- Holds the white front light of an outdoor robot and finishes the nose around it.
- Datum: centre of the nose's flat front sheet, on the line of its three screw holes (x = 0 and ±130). Screws of 3.5 mm come from behind through 1.5 mm sheet.
- The sheet is a hexagon, 344 mm wide at 9 mm below the line, and reaches from −29.5 to +36 mm.
- LED board: 232 × 22 × 1.6 mm, on the line, held at x = ±36 and ±108. Its cable comes through the sheet at x = 54, in a grommet 14 mm across.
- Lens: 3 mm opal sheet, a hexagon 306 mm wide from −19 to +18.5 mm, bonded on in front.
- A panel below ends at −59 mm over a width of 184 mm, and rises to −31 mm at x = ±114. Its face stands 8 mm in front of the sheet over the 184 mm, and slopes back to 2 mm behind the sheet's face at x = ±114. The gap up to the light must be covered.
- Sun, rain, stones. 150 a year, in black.

A faceted hollow frame with bosses would suit a mould, but 150 a year won't repay one. Printed in black PA12 powder, it needs no tool and no draft, and the slots cost nothing.

The body is 19 mm deep and tapers from 339 mm at the back to the lens's 306 mm. A 3 mm back wall carries seven bosses, 10 mm high: three for the screws from behind and four for the board. That sets the board's face 7.4 mm behind the lens, so the LEDs' light can spread before it reaches the opal sheet. The front rim is about 4 mm wide and takes the adhesive.

A strip 6.5 mm deep grows down from the body and follows the panel's edge, with a gap that starts at 0.6 mm. It has 16 upright slots. Two rows of shallow slots, 1.5 mm deep, mark the sloping brow.

Two 5 mm holes drain the light's room down through its floor, at x = ±100 and 13 mm from the back, where they open in front of the strip. Without them, rain that creeps in between frame and sheet could enter at the cable's 15 mm hole and stand 7.5 mm deep, 3.5 mm above the board's lower edge.

The part in build123d (millimetres):

```python
"""Light surround. Faceted bezel of the light bar, with the slotted strip under it. Its back lies on z = 0; y is the height above the ground, and the datum, on the line of the screws, lies at y = 349."""

from build123d import *

SKIN = 1.5
COWL_Z = 385
GROMMET_D = 12
NOSE_Y = -445
PANEL_FRONT = (92, -453)
PANEL_CORNER = (114, -443)
PANEL_FRONT_Z = (202, 290)
PANEL_SIDE_Z = (177, 318)
LIGHT_BACK, LIGHT_FRONT = ((144.5, 381.5), (169.5, 339.5), (112, 320.5)), ((139, 367.5), (153, 346), (111, 330))
LIGHT_ROOM = ((135, 363.5), (147, 347), (110, 334))
LIGHT_DEPTH = 19
LIGHT_WALL = 3
LIGHT_Z = 349
LIGHT_BOSS = 10
LIGHT_SCREWS = (-130, 0, 130)
LED_SCREWS = (-108, -36, 36, 108)
LED_PLUG_X = 54
LIGHT_DRAINS = ((-100, 13), (100, 13))  # across, and from the back
BROW_SLOTS, BROW_PITCH, CHIN_SLOTS, CHIN_PITCH = 7, 40, 16, 11
X = Vector(1, 0, 0)


def both(half):
    """An outline that is symmetric about x = 0, from its right half."""
    return [*half, *[(-p[0], *p[1:]) for p in reversed(half)]]


def outline(*points, mode=Mode.ADD):
    """A polygon in the open sketch, whichever way round its corners are given."""
    area = sum(a[0] * b[1] - b[0] * a[1] for a, b in zip(points, points[1:] + points[:1]))
    Polygon(*(points if area > 0 else points[::-1]), align=None, mode=mode)


def circles(d, spots, mode=Mode.SUBTRACT):
    with Locations(*spots):
        Circle(d / 2, mode=mode)


chin_depth = NOSE_Y - PANEL_FRONT[1] - SKIN
with BuildPart() as chin:
    with BuildSketch():
        outline(*both([(PANEL_FRONT[0] - 1, PANEL_FRONT_Z[1] + 0.6), (PANEL_CORNER[0] - 4, PANEL_SIDE_Z[1] - 2.5), (PANEL_CORNER[0] - 4, LIGHT_FRONT[2][1] - 4)]))
    extrude(amount=chin_depth)
    with BuildSketch(Plane.XZ):
        outline(*both([(PANEL_CORNER[0], 0), (PANEL_CORNER[0], 1), (PANEL_FRONT[0], chin_depth)]))
    extrude(amount=-COWL_Z, mode=Mode.INTERSECT)
    with BuildSketch():
        with Locations((0, 307.5)), GridLocations(CHIN_PITCH, 0, CHIN_SLOTS, 1):
            Rectangle(4, 23)
    extrude(amount=chin_depth, mode=Mode.SUBTRACT)
brow_run = Vector(0, LIGHT_FRONT[0][1] - LIGHT_BACK[0][1], LIGHT_DEPTH)
with BuildPart() as surround:
    with BuildSketch():
        outline(*both(LIGHT_BACK))
    with BuildSketch(Plane.XY.offset(LIGHT_DEPTH)):
        outline(*both(LIGHT_FRONT))
    loft(ruled=True)
    add(chin.part)
    with BuildSketch(Plane.XY.offset(LIGHT_WALL)):
        outline(*both(LIGHT_ROOM))
    extrude(amount=LIGHT_DEPTH, mode=Mode.SUBTRACT)
    with BuildSketch(Plane((0, LIGHT_BACK[0][1], 0), x_dir=X, z_dir=brow_run.cross(X))):  # two staggered rows of slots in the brow
        with Locations((0, -11.5)), GridLocations(BROW_PITCH, 0, BROW_SLOTS, 1):
            Rectangle(22, 6)
        with Locations((0, -4.5)), GridLocations(BROW_PITCH, 0, BROW_SLOTS - 1, 1):
            Rectangle(22, 3)
    extrude(amount=-1.5, mode=Mode.SUBTRACT)
    with BuildSketch():
        circles(9, [(x, LIGHT_Z) for x in LIGHT_SCREWS + LED_SCREWS], Mode.ADD)
    extrude(amount=LIGHT_BOSS)
    with BuildSketch():
        circles(2.8, [(x, LIGHT_Z) for x in LIGHT_SCREWS], Mode.ADD)
        circles(2.3, [(x, LIGHT_Z) for x in LED_SCREWS], Mode.ADD)
        circles(GROMMET_D + 3, [(LED_PLUG_X, LIGHT_Z)], Mode.ADD)
    extrude(amount=LIGHT_BOSS, mode=Mode.SUBTRACT)
    with BuildSketch(Plane.XZ.offset(-LIGHT_Z)):  # drains, down through the room's floor
        circles(5, LIGHT_DRAINS, Mode.ADD)
    extrude(amount=LIGHT_Z, mode=Mode.SUBTRACT)

result = surround.part
```
